A chain case in two halves is fixed to the outer side of a cart's leg. Design the leg-side wall of its rear half; two a year.

Datum is the axle. The small sprocket's centre is 244.3 mm away on a line leaning 7 degrees forward of vertical, where the halves meet. Along that line and rearward from it, the outside of the case's 2 mm rim strip has its corners at (-106, 0), (-106, 141), (282, 29) and (282, 0) mm, the middle two rounded 96 and 21 mm.

The leg is upright, its centre 55.2 mm behind the axle. Two M5 screws come through it, 80 mm below and 25 mm above axle height. A bearing foot, 140 mm tall, 15 mm thick and centred on the axle, crosses your plane and ends 36.5 mm behind it. Ahead of the foot, two tongues of the front half's wall cross the joint in your plane, up to 70 mm above and below the axle and 18.5 mm behind it. The small sprocket's 28 mm hub also passes through and shifts 6 mm each way vertically. Mud, rain, flung clods.

The wall keeps hands and soil out and carries the case, which weighs only about 1.6 kg, so it is 1.5 mm S235 sheet, laser cut with every opening in one pass. Its outline follows the outside of the rim strip, so the two are stitch welded along a common edge.

The bearing foot cannot move, so the plate is notched round it and can be brought in from behind with the bearing in place. The notch leaves 3 mm above and below the foot and 1.5 mm behind it. Ahead of the foot it would let fingers through to the large sprocket, so the front half's two tongues fill it there, up to 3 mm from the foot. The chain must not run with the front half off. For the sprocket hub there is half of a slot 34 mm wide, stretched by 12 mm, which keeps at least 2 mm of clearance as the chain is tensioned.

Once the case is closed nobody can hold a nut inside it. The two screw holes are therefore 6.4 mm, for M5 self-clinching nuts, and the screws are driven from the far side of the leg. The plate is painted after its strip is welded on.

The part in FreeCAD (millimetres):

```python
"""Guard rear plate. Lies on the leg, notched round the pillow block's foot."""

import math
import FreeCAD as App
import Part
from FreeCAD import Vector

CLINCH_HOLE = 6.4  # for an M5 self-clinching nut
TUBE = 25.4
HALF = TUBE / 2
DOUBLER = (25, 6)
TYRE_R = 280
BLOCK_H = 36.5
BLOCK_FOOT = (140, 38, 15)
AXLE_Y, AXLE_Z = HALF + DOUBLER[1] + BLOCK_H, TYRE_R
PITCH = 9.525
SMALL_TEETH = 13
LARGE_TEETH = 60
LINKS = 90
PINION_HUB_D = 28


def pitch_radius(teeth):
    return PITCH / 2 / math.sin(math.pi / teeth)


def chain_centres():
    """The distance of the two sprockets at which the chain closes."""
    step, centres = pitch_radius(LARGE_TEETH) - pitch_radius(SMALL_TEETH), LINKS * PITCH / 3
    for _ in range(20):
        engaged = (LARGE_TEETH + SMALL_TEETH) / 2 + (LARGE_TEETH - SMALL_TEETH) * math.asin(step / centres) / math.pi
        centres = math.hypot((LINKS - engaged) * PITCH / 2, step)
    return centres


CENTRES, CHAIN_LEAN = chain_centres(), 7
GUARD_T = 1.5
GUARD_GAP = 3
GUARD_SCREW_ZS = (200, 305)
BAND_T = 2
BAND_RS = (105, 37)
BAND_CORNERS = (95, 20)
BAND_TAPER = math.degrees(math.asin((BAND_RS[0] - BAND_RS[1]) / CENTRES))
TENSION = 12


def band_corners(grow, edge):
    """One half of the guard, from the large sprocket at the origin to the small one on +x. It starts and ends on y = edge."""
    large, small = (r + grow for r in BAND_RS)
    return [
        (-large, edge),
        (-large, large * math.tan(math.radians(45 + BAND_TAPER / 2))),
        (CENTRES + small, small * math.tan(math.radians(45 - BAND_TAPER / 2))),
        (CENTRES + small, edge),
    ]


UPRIGHT = App.Rotation(Vector(0, 0, 1), CHAIN_LEAN)  # in a guard's plates: x up, y to the rear
GUARD_SCREWS = [UPRIGHT.multVec(Vector(z - AXLE_Z, AXLE_Y, 0)) for z in GUARD_SCREW_ZS]


def guard_half():
    points = [Vector(x, y, -GUARD_T / 2) for x, y in band_corners(BAND_T / 2, 0)[::-1]]
    half = Part.Face(Part.makePolygon(points + points[:1])).extrude(Vector(0, 0, GUARD_T))
    for end, radius in zip((0, -1), BAND_CORNERS):
        corners = [e for e in half.Edges if e.BoundBox.ZLength > GUARD_T / 2 and e.CenterOfMass.y > 1]
        corners.sort(key=lambda e: e.CenterOfMass.x)
        half = half.makeFillet(radius + BAND_T / 2, [corners[end]])
    return half


def slot(length, width, height, centre):
    """An upright slot along x, with its length between the centres of its ends."""
    x, r = length / 2, width / 2
    a, b, c, d = (centre + Vector(*p) for p in ((-x, -r, 0), (x, -r, 0), (x, r, 0), (-x, r, 0)))
    outline = Part.Wire([
        Part.LineSegment(a, b).toShape(),
        Part.Arc(b, centre + Vector(x + r, 0, 0), c).toShape(),
        Part.LineSegment(c, d).toShape(),
        Part.Arc(d, centre + Vector(-x - r, 0, 0), a).toShape(),
    ])
    return Part.Face(outline).extrude(Vector(0, 0, height))


below = Vector(0, 0, -GUARD_T)
foot_x, foot_y = BLOCK_FOOT[0] + 2 * GUARD_GAP, 2 * BLOCK_H + GUARD_GAP
foot = Part.makeBox(foot_x, foot_y, 2 * GUARD_T, Vector(-foot_x / 2, -foot_y / 2, -GUARD_T))
foot.rotate(Vector(0, 0, 0), Vector(0, 0, 1), CHAIN_LEAN)

piece = guard_half().cut(foot)
piece = piece.cut(slot(TENSION, PINION_HUB_D + 2 * GUARD_GAP, 2 * GUARD_T, Vector(CENTRES, 0, 0) + below))
for screw in GUARD_SCREWS:
    piece = piece.cut(Part.makeCylinder(CLINCH_HOLE / 2, 2 * GUARD_T, screw + below))

result = piece
Part.show(result)
```
